- Job: separates two circuit boards that are screwed together face to face, the deck above and a neck below, in a small indoor robot.
- Datum: middle of the axle, x sideways, y rearward, mm.
- Two M3 screws pass through the stack at x ±25.3, y -8.
- The neck's head reaches x ±29 and forward to y -17.5. Its rear edge is at y -9.3, except for an ear at each screw, outside x ±21.6, which reaches back to y -4.3. Ahead of the head the neck narrows to x ±10.4.
- A socket for the controller is soldered through the deck at y -7.8, out to x ±17.8. Its pins stick out 1.4 below the deck, and neck and spacer must stay clear of their joints.
- An 11-pin header at y -11.1 spans x ±12.7. Its tails stick out 4.4 below the deck and must enter the neck by at least 2.5.
- The tails' solder needs about 1 mm of height, above receptacle flanges that stand 0.4 proud of the neck.
- Tracks on the facing sides must never touch.
- Quantity: 200 a year.

Thickness is the real decision. The solder and the flanges together need about 1.4 mm, while the pins allow at most 4.4 - 2.5 = 1.9 mm. At 1.6 mm the solder has 1.2 mm and the tails enter the neck by 2.8 mm.

I print it in PETG, flat and solid. It insulates, and 1.6 mm is eight whole layers.

The outline follows the neck's head, so that both ears are supported under the screws, and it runs forward to y -26 to back the neck where it leaves the joint. A notch, open to the rear, reaches x ±14.6 and y -13.2 and clears the whole row of joints. The two holes are 3.5 mm, loose on the M3 screws, because the header locates the boards.

The part in FreeCAD (millimetres):

```python
"""Neck spacer. z = 0 is its underside; x and y are from the middle of the axle."""

import math

import FreeCAD as App
import Part
from FreeCAD import Vector

SIDES = (1, -1)  # left, right
STANDOFF_HOLE = 3.5
STANDOFF_X, STANDOFF_YS = 25.3, (-8, -30)  # rear, front
SPACER_T = 1.6  # parts the neck's copper from the deck's, and leaves room for the link header's solder
NECK_REAR, NECK_HEAD_Y, NECK_FLARE, NECK_EAR_R = -9.3, -17.5, 4, 3.7  # its head lies under the deck, with an ear under each rear standoff
NECK_X = 10.4
SPACER_FRONT, SPACER_NOTCH = -26, (14.6, -13.2)  # the notch clears the link header's joints


def both_sides(*points):
    return [(side * x, y) for side in SIDES for x, y in points]


def mirrored(corners):
    return [(-x, y, r) for x, y, r in reversed(corners)]


def outline(corners):
    """A face from corners (x, y, radius)."""
    points = [Vector(x, y, 0) for x, y, _ in corners]
    arcs = []
    for i, (_, _, r) in enumerate(corners):
        corner = points[i]
        back = (points[i - 1] - corner).normalize()
        ahead = (points[(i + 1) % len(points)] - corner).normalize()
        middle = (back + ahead).normalize()
        half_angle = back.getAngle(ahead) / 2
        setback = r / math.tan(half_angle)
        arcs.append((
            corner + back * setback,
            corner + middle * (r / math.sin(half_angle) - r),
            corner + ahead * setback,
        ))
    edges = []
    for i, (start, middle, end) in enumerate(arcs):
        edges.append(Part.LineSegment(arcs[i - 1][2], start).toShape())
        edges.append(Part.Arc(start, middle, end).toShape())
    return Part.Face(Part.Wire(edges))


REAR_STANDOFFS = both_sides((STANDOFF_X, STANDOFF_YS[0]))


def neck_head():
    """The left corners of the neck's head, which the spacer shares."""
    inner, outer, ear = STANDOFF_X - NECK_EAR_R, STANDOFF_X + NECK_EAR_R, STANDOFF_YS[0] + NECK_EAR_R
    return [
        (inner, NECK_REAR, 1), (inner, ear, 3), (outer, ear, 3), (outer, NECK_HEAD_Y, 2),
        (NECK_X + NECK_FLARE, NECK_HEAD_Y, 2), (NECK_X, NECK_HEAD_Y - NECK_FLARE, 2),
    ]


half = [(*SPACER_NOTCH, 1), (SPACER_NOTCH[0], NECK_REAR, 1), *neck_head(), (NECK_X, SPACER_FRONT, 1)]
spacer = outline(half + mirrored(half)).extrude(Vector(0, 0, SPACER_T))
for x, y in REAR_STANDOFFS:
    spacer = spacer.cut(Part.makeCylinder(STANDOFF_HOLE / 2, SPACER_T + 2, Vector(x, y, -1)))

result = spacer
Part.show(result)
```
